An encoder with a hollow shaft is bolted to the end of a motor shaft, and its body must be kept from turning without being forced sideways or endways as the shaft runs out and grows with heat. The motor offers two M3 threads on a 38 mm radius, at 0 and 180°, in a plane taken as zero. The encoder's two M3 threads lie on a 21 mm radius at 90 and 270°, in pads 7 mm across that stand 1.5 mm proud of its body; the pads' faces are 7 mm above that plane, and its 16 mm shaft turns in the middle. The encoder's angle must be adjustable by a few degrees when it is aligned to the magnets. All this sits in a round chamber 91 mm across; 3,000 motors a year.

Stiff against turning but soft along the shaft means thin, wide sheet: 0.3 mm hard 301 strip, laser-cut and bent. It needs no joints, so it adds no play to the position signal.

A ring 50 mm across, with a 32 mm hole well clear of the turning shaft, takes the encoder's two screws. Arms 16 mm wide run out to legs at 31 mm, go down to the zero plane and end in feet at 43 mm, inside the chamber. Because the encoder's screws sit at right angles to the feet, and its pads hold the rest of the ring 1.5 mm off its body, the ring can flex between them in both tilts and endways, while the wide arms resist twist in their own plane.

The feet have slots 9 mm long across the radius. An M3 screw can move 3 mm either way there, which is about 4.5° of adjustment. Bends have a 1.2 mm inner radius, four times the thickness, to keep hard strip from cracking.

The model, in CadQuery:

```python
"""Tether. Stiff against turning, soft along the shaft. The slotted feet set the encoder's angle."""

import cadquery as cq

FLANGE_T = 18
HOUSING_L = 293
SHIELD_AT = FLANGE_T + HOUSING_L
BOSS_R = 38
BOSS_Z = 15
ENCODER_AT = 330
ENCODER_FACE = 3
ENCODER_SCREW_R = 21
TETHER_T, TETHER_BEND_R, TETHER_W, TETHER_RING_D, TETHER_HOLE_D = 0.3, 1.2, 16, 50, 32
TETHER_LEG_X, TETHER_TIP_X, TETHER_CORNER_R, TETHER_SLOT, M3_HOLE = 31, 43, 2, 9, 3.4
TETHER_AT = SHIELD_AT + BOSS_Z
TETHER_H = ENCODER_AT + ENCODER_FACE - TETHER_AT


def strip(thickness, inner_radius):
    """The section of a bent strip, half of it drawn and then mirrored."""
    outer_radius = inner_radius + thickness
    leg_in, leg_out = TETHER_LEG_X - thickness / 2, TETHER_LEG_X + thickness / 2
    return (
        cq.Workplane("XZ")
        .moveTo(0, TETHER_H)
        .lineTo(leg_out - outer_radius, TETHER_H)
        .tangentArcPoint((outer_radius, -outer_radius))
        .lineTo(leg_out, thickness + inner_radius)
        .tangentArcPoint((inner_radius, -inner_radius))
        .lineTo(TETHER_TIP_X, thickness)
        .lineTo(TETHER_TIP_X, 0)
        .lineTo(leg_in + outer_radius, 0)
        .tangentArcPoint((-outer_radius, outer_radius))
        .lineTo(leg_in, TETHER_H - thickness - inner_radius)
        .tangentArcPoint((-inner_radius, inner_radius))
        .lineTo(0, TETHER_H - thickness)
        .mirrorY()
    )


ring = cq.Workplane("XY", origin=(0, 0, TETHER_H - TETHER_T)).circle(TETHER_RING_D / 2).extrude(TETHER_T)
slots = (
    cq.Workplane("XY")
    .rarray(2 * BOSS_R, 1, 2, 1)
    .slot2D(TETHER_SLOT, M3_HOLE, 90)
    .extrude(TETHER_T)
)

tether = (
    strip(TETHER_T, TETHER_BEND_R)
    .extrude(TETHER_W / 2, both=True)
    .edges("|Z and (>X or <X)")
    .fillet(TETHER_CORNER_R)
    .union(ring)
    .faces(">Z")
    .workplane(origin=(0, 0, TETHER_H))
    .hole(TETHER_HOLE_D)
    .rarray(1, 2 * ENCODER_SCREW_R, 1, 2)
    .hole(M3_HOLE)
    .cut(slots)
)

result = tether
```
